760,000 of these are needed each year to hold an air bellows down on its seats along the fingers of a glove. Measured from the cloth, the bellows' axis is 11.5 mm up; the plain land to be held is 11 mm across and 6 mm long, between folds 17.2 mm across. The seat is 6 mm long, 14.4 mm wide and 9 mm high, with a cradle for the tube. Below a shoulder 2 mm above the cloth it narrows to 13.2 mm. The next finger's row runs about 25 mm away. Under pressure the curved bellows lifts off the finger with up to 13 N at a clip. Assembly is by hand, and a damaged bellows must be replaceable.

The clip must go on by hand, hold 13 N and come off again, so it is a snap arch moulded in ABS, gated at the crown and parted at mid-length.

The bore is 10.92 mm on an 11 mm land, a light squeeze that stops rattle without crushing the tube. The folds on each side keep the clip from sliding along. Two legs, 1.4 mm thick, run down beside the seat with 0.1 mm of play and hook 0.5 mm under its shoulder. Passing the shoulder bends each leg by 0.5 mm over about 7.4 mm, a strain of 1.5 x 1.4 x 0.5 / 7.4² = 2%. Sloped mouths below the hooks spread the legs. The hooks themselves are square, so the legs are prised apart to take the clip off.

Each hook bears on about 0.5 x 6 = 3 mm², so 6.5 N makes 2 MPa. The outside is 17.4 mm wide, just over the folds, and leaves more than 7 mm to the next finger's row.

CAD program (CadQuery, mm):

```python
"""Ring clip."""

import cadquery as cq

AXIS_H = 11.5
LAND_R = 5.5
CLIP_W, CLIP_L, CLIP_BORE_R = 17.4, 6, LAND_R - 0.04
SEAT_W = 14.4
SEAT_H = 9
CATCH, CATCH_H = 0.5, 2  # the hooks on a clip's legs, and the shoulder that they catch under


def arch():
    return (
        cq.Workplane("YZ")
        .moveTo(-CLIP_W / 2, 0)
        .lineTo(CLIP_W / 2, 0)
        .lineTo(CLIP_W / 2, AXIS_H)
        .threePointArc((0, AXIS_H + CLIP_W / 2), (-CLIP_W / 2, AXIS_H))
        .close()
    )


def make_ring_clip():
    """The folds on each side keep it in place along the tube."""
    leg = SEAT_W / 2 + 0.1
    inside = [(CLIP_BORE_R, AXIS_H), (CLIP_BORE_R, SEAT_H + 0.5), (CLIP_BORE_R + 0.4, SEAT_H + 0.1), (leg, SEAT_H + 0.1),
              (leg, CATCH_H - 0.05), (leg - CATCH - 0.1, CATCH_H - 0.05), (leg - CATCH - 0.1, CATCH_H - 0.55), (leg + 0.2, 0)]
    clip = (
        arch()
        .extrude(CLIP_L / 2, both=True)
        .edges("|X").edges("<Z").fillet(0.5)
        .faces("|X").edges().chamfer(0.3)
    )
    opening = (
        cq.Workplane("YZ")
        .polyline(inside + [(-y, z) for y, z in inside[::-1]])
        .threePointArc((0, AXIS_H + CLIP_BORE_R), (CLIP_BORE_R, AXIS_H))
        .close()
        .extrude(CLIP_L, both=True)
    )
    return clip.cut(opening)


result = make_ring_clip()
```
